Please design the closure for the underside of a robot's base. The base is a hollow iron drum in which the motor cables lie; without a closure they could sag to the floor, and dirt could get in.

Take the drum's axis and the floor as datum. Four bosses inside the drum end in machined lands 9 mm above the floor. Each has an M5 thread, 10 deep, on a 334 mm circle, at 45° to the base's front. The lands end outward at a step of 355 mm diameter. Nothing may touch the floor when the base is bolted down.

It carries only the weight of a few slack cables. It is fitted from below while the base stands on a trestle, and comes off only for cable work. The floor may be damp. We need 300 a year.

The closure carries almost nothing, so a flat disc is enough: 2 mm DC01 sheet, laser-cut and powder-coated against the damp floor. There is no bend and no tool to make.

The diameter is 352 mm, which leaves 1.5 mm all round inside the 355 mm step, enough for cast and drilled positions to vary. Four 5.5 mm holes on the 334 mm circle take M5 screws and leave 6 mm of sheet outside each hole.

On lands 9 mm up, the underside of the sheet is 7 mm above the floor. A button head about 2.8 mm high still clears the floor by 4 mm, so the holes need no countersink. The rim isn't sealed; the gap round it lets water out.

CAD program (CadQuery, mm):

```python
"""Floor plate. z = 0 is the face that lies on the lands, 9 mm above the floor, and z points down."""

import cadquery as cq

CLEAR = {3: 3.4, 4: 4.5, 5: 5.5, 6: 6.6, 8: 9, 10: 11, 12: 13.5, 16: 18}
FLOOR_PLATE_D = 352
FLOOR_PLATE_T = 2

result = (
    cq.Workplane("XY")
    .circle(FLOOR_PLATE_D / 2)
    .polarArray(334 / 2, 45, 360, 4)
    .circle(CLEAR[5] / 2)
    .extrude(FLOOR_PLATE_T)
)
```
